Needed: protection for a cable harness that climbs the outside of a robot's lower arm, where swarf, coolant and passing workpieces reach it. Heights are from the shoulder axis, widths from the arm's centre line.

- The harness is 22 mm thick and runs up the centre line. Two clips hold it, at 258 and 385; they stand 26 mm out from the arm's face.
- Four posts stand 27 mm out from the face, with M6 threads at 28 mm either side, at heights 228 and 480.
- Cover the harness from about 140 to 530. It must enter and leave freely at the ends. Below 160 the arm's face falls away toward the shoulder, and the harness with it. Above 500 the face falls away toward the elbow, by 8 mm at 540.
- A hand may press anywhere with 200 N.
- Removed for every harness change. 1,500 a year.

The posts set the height: a flat sheet on them clears the clips by 1 mm. It is 76 mm wide between its bends and is cut by laser from S235, folded and powder coated.

Two flanges 20 mm long turn toward the arm and close the sides to within 4 mm of its face. Above 500, where the face falls away, the gap grows to 12 mm at the cover's top edge. They also stiffen the sheet between the posts. Both ends stay open for the harness. At the bottom a 40 mm tongue leans in by 8°, following the harness where the arm falls away.

The flanges start at 205, so below that the sheet is flat and sticks out 75 mm to the tongue's end. There 200 N gives 15 N m, or 132 MPa in 3 mm sheet. In 2 mm it would be 296 MPa, beyond the steel's 235. Four plain 6.6 mm holes take the screws, so the cover comes off without disturbing the clips.

CAD program (CadQuery, mm):

```python
"""Arm cover, drawn lying flat: x from the arm's centre line, y up the arm from the shoulder axis, z outward from the posts' ends."""

import math
import cadquery as cq

CLEAR = {2.5: 2.7, 3: 3.4, 4: 4.5, 5: 5.5, 6: 6.6, 8: 9, 10: 11, 16: 18}
THICK_SHEET = 3
ARM_WAIST = (205, 478)
ARM_COVER_HALF = 38
ARM_COVER_Z = (170, 540)
ARM_POSTS = [(x, z) for x in (-28, 28) for z in (228, 480)]
LIP_ANGLE, LIP_LENGTH = 8, 40
FLANGE_LENGTH = 20

t = THICK_SHEET  # also the inside radius of the bends
half = ARM_COVER_HALF
bottom, top = ARM_COVER_Z


def lip_point(r, angle, along=0):
    """A point (y, z) at radius r round the lip's bend, then along the straight leg."""
    a = math.radians(angle)
    return (bottom - r * math.sin(a) - along * math.cos(a), -t + r * math.cos(a) - along * math.sin(a))


plate = cq.Workplane("XY", origin=(0, bottom, 0)).box(2 * half, top - bottom, t, centered=(True, False, False))

# the web with both side flanges, from the top down to the waist
channel = (
    cq.Workplane("XZ", origin=(0, top, 0))
    .moveTo(-half - 2 * t, -t - FLANGE_LENGTH)
    .lineTo(-half - 2 * t, -t)
    .tangentArcPoint((-half, t), relative=False)
    .lineTo(half, t)
    .tangentArcPoint((half + 2 * t, -t), relative=False)
    .lineTo(half + 2 * t, -t - FLANGE_LENGTH)
    .lineTo(half + t, -t - FLANGE_LENGTH)
    .lineTo(half + t, -t)
    .tangentArcPoint((half, 0), relative=False)
    .lineTo(-half, 0)
    .tangentArcPoint((-half - t, -t), relative=False)
    .lineTo(-half - t, -t - FLANGE_LENGTH)
    .close()
    .extrude(top - ARM_WAIST[0])
)

# the lip at the shoulder end
lip = (
    cq.Workplane("YZ")
    .moveTo(bottom, 0)
    .lineTo(bottom, t)
    .threePointArc(lip_point(2 * t, LIP_ANGLE / 2), lip_point(2 * t, LIP_ANGLE))
    .lineTo(*lip_point(2 * t, LIP_ANGLE, LIP_LENGTH))
    .lineTo(*lip_point(t, LIP_ANGLE, LIP_LENGTH))
    .lineTo(*lip_point(t, LIP_ANGLE))
    .threePointArc(lip_point(t, LIP_ANGLE / 2), (bottom, 0))
    .close()
    .extrude(half - 1, both=True)
)

result = (
    plate.union(channel)
    .union(lip)
    .faces(">Z")
    .workplane(origin=(0, 0, t))
    .pushPoints(ARM_POSTS)
    .hole(CLEAR[6])
)
```
